- Anchors the pulling link of a bench cutter's lever to its base plate.
- Datum: top of the base; y runs front to back from the plate's centre line.
- Held from below by two M8 screws at y = -8 and 14, which reach 9.5 mm up. Two Ø6 dowels at y = -19 and 3 stand 8 mm out.
- The link is 10 mm thick, centred on y = 8.2. It swings 12° on a Ø6.96 pin 28 mm up, and its end has a 9 mm radius.
- A second Ø6.96 pin, 45 mm up, is the link's stop. Both pins go in from the front.
- The link pulls up with 3.5 kN, leaning up to 15° from plumb towards the plate's near end, across the post's width.
- A lever block passes over at 56 mm.
- Washed, then steamed at 134 °C. Build rate 300 a year.

A clevis holds both pins on each side of the link, so they aren't left overhanging. I mill it from 420 bar bought tempered. The link's pull is modest for this steel, and skipping a later hardening keeps the reamed holes true.

The slot is 10.3 mm wide, 0.3 mm over the link, and open at both ends so that a cutter runs straight through and water drains. Its floor is 18 mm up, 1 mm below the link's end. That also leaves 3.5 mm over the 14.5 mm deep screw holes.

Screws and dowels alternate in one row, 11 mm apart, so the post is 47 mm deep and only 20 mm wide. The leaning pull tips the post over its long bottom edge, 10 mm from the screws: (3.38 kN x 10 mm + 0.91 kN x 28 mm) / 10 mm makes 5.9 kN on the two. The rear screw is nearest the link and takes about 4.4 kN, which an M8 bears easily. Each pin hole is reamed through both cheeks in one pass. The round top ends at 55 mm, under the lever block.

CAD program (CadQuery, mm):

```python
"""Post."""

import cadquery as cq

EDGE = 0.5
SHEAR_Y = 3  # the plane where the cutter shears a rod
SCREW_D = 8
TAP_DEPTH = 14.5
DOWEL_DEPTH = 9
DOWEL_SLIP_D = 6.03
DIE_GAP = 0.03  # running gap behind that plane
SIDE_PLAY = 0.2
POST_W, POST_FRONT, POST_BACK = 20, -25, 22
LINK_PIN_H = 28
STOP_PIN_H = 45
POST_PIN_D = 7
POST_SLOT, POST_FLOOR, POST_SCREWS, POST_DOWELS = 10.3, 18, (-8, 14), (-19, 3)
LINK_T = 10
LINK_Y = SHEAR_Y + DIE_GAP + SIDE_PLAY + LINK_T / 2


def arch(plane, radius, height):
    """A round top on straight sides."""
    return (
        plane.moveTo(-radius, 0)
        .lineTo(radius, 0)
        .lineTo(radius, height)
        .threePointArc((0, height + radius), (-radius, height))
        .close()
    )


back = cq.Workplane("XZ", origin=(0, POST_BACK, 0))
base = cq.Workplane("XY")

slot = base.box(POST_W, POST_SLOT, STOP_PIN_H, centered=(True, True, False)).translate(
    (0, LINK_Y, POST_FLOOR)
)

post = (
    arch(back, POST_W / 2, STOP_PIN_H)
    .extrude(POST_BACK - POST_FRONT)
    .faces("<Y")
    .edges()
    .chamfer(EDGE)
    .cut(slot)
    .copyWorkplane(back)
    .pushPoints([(0, LINK_PIN_H), (0, STOP_PIN_H)])
    .circle(POST_PIN_D / 2)
    .cutThruAll()
    .copyWorkplane(base)
    .pushPoints([(0, y) for y in POST_SCREWS])
    .circle(SCREW_D / 2)
    .cutBlind(TAP_DEPTH)
    .copyWorkplane(base)
    .pushPoints([(0, y) for y in POST_DOWELS])
    .circle(DOWEL_SLIP_D / 2)
    .cutBlind(DOWEL_DEPTH)
)

result = post
```
